This is the floor of a hexacopter's hull and the lower of two decks that hold its arms. From its centre, in mm:

Six arm ribs stand on it every 60° from +x, each with four 2.9 mm screws at 150 ± 17.5 outward and ± 20 sideways; each pulls outward with 510 N at full thrust. Landing-gear saddles take M4 screws from below at (±74, ±97) and (±74, ±137), and push up with 900 N a pair, under a rib. A circuit board needs M3 supports at (±54, ±31). Payload hangers take M4 at (±74, −29) and (±74, 61), through two 15 mm box beams that are glued underneath from saddle to saddle and carry the payload of 5 kg; battery posts take M3 at (±9, −146) and (±39, −146). A 16 mm socket sits at (−105, 60), an antenna socket of 6.35 mm at (150, 80) and a lamp's lead at (0, 155). Sealing tape, 354 to 370 across, joins the hull. Rain hits the underside; 200 a year.

Thrust lifts the arms, so the feet of all six ribs pull outward and keep this deck in tension. A thin flat sheet does that well: even if the glue gave nothing, a rib's four screws would bear on 1 mm sheet with 510 / (4 × 2.9 × 1) = 44 MPa. I therefore laser-cut a disc from 1 mm 6061-T6.

It is 370 mm across, so that the sealing tape is backed to its outer edge.

A 1 mm sheet holds less than one and a half turns of an M4 thread. The saddle and board points are therefore 5.4 mm holes for clinched blind nuts and standoffs, which also shut out water. The other points are plain clearance holes: 3.2 mm for the rib screws, 4.5 mm for the hangers, 3.4 mm for the battery posts, 16.2 mm for the socket, and 6.5 mm for the antenna and the lamp's lead.

The lower rim, which hands touch, has a 0.3 mm chamfer.

The model, in FreeCAD:

```python
"""Belly plate."""

import FreeCAD as App
import Part
from FreeCAD import Vector

ARM_ANGLES = [60 * k for k in range(6)]
EDGE_BREAK = 0.3  # on the cut edges that a hand meets
SCREW_CLEAR = 3.2
M3_CLEAR, M4_CLEAR = 3.4, 4.5
CLINCH_D = 5.4
BELLY_R = 185
RIB_X = 150
RIB_SIDE = 20
RIB_SCREWS = [(s * RIB_SIDE, along) for s in (-1, 1) for along in (-17.5, 17.5)]
BELLY_T = 1
SMA_HOLE = 6.5
WHIP_AT = (150, 80)
BOW_Y = 117
SADDLE_X = 74
SADDLE_BOLT = 20
INLET_X = 24
INLET_Y = -146
INLET_SCREW = 15
BOARD_HOLES = [(x, y) for x in (-54, 54) for y in (-31, 31)]
STATUS_AT, COUPLER_AT = (0, 155), (-105, 60)
COUPLER_D = 16
GIMBAL_Y = 16
DAMPER_PITCH = 90
RIB_HOLES = [tuple(App.Rotation(Vector(0, 0, 1), a).multVec(Vector(RIB_X + along, side, 0)))[:2] for a in ARM_ANGLES for side, along in RIB_SCREWS]
SADDLES = [(x, y) for y in (-BOW_Y, BOW_Y) for x in (-SADDLE_X, SADDLE_X)]
SADDLE_HOLES = [(x, y + s * SADDLE_BOLT) for x, y in SADDLES for s in (-1, 1)]
CLINCH_HOLES = SADDLE_HOLES + BOARD_HOLES
HANGERS = [(x * SADDLE_X, y * DAMPER_PITCH / 2) for x in (-1, 1) for y in (-1, 1)]
HANGER_HOLES = [(x, y + GIMBAL_Y) for x, y in HANGERS]
INLETS = [(s * INLET_X, INLET_Y) for s in (1, -1)]
INLET_HOLES = [(x + s * INLET_SCREW, y) for x, y in INLETS for s in (-1, 1)]

plate = Part.makeCylinder(BELLY_R, BELLY_T)
plate = plate.makeChamfer(EDGE_BREAK, [e for e in plate.Edges if e.CenterOfMass.z < 0.01])

holes = []
for spots, d in ((RIB_HOLES, SCREW_CLEAR), (CLINCH_HOLES, CLINCH_D), (HANGER_HOLES, M4_CLEAR), (INLET_HOLES, M3_CLEAR),
                 ([COUPLER_AT], COUPLER_D + 0.2), ([WHIP_AT, STATUS_AT], SMA_HOLE)):
    for x, y in spots:
        holes.append(Part.makeCylinder(d / 2, BELLY_T + 2, Vector(x, y, -1)))
plate = plate.cut(holes)

result = plate
Part.show(result)
```
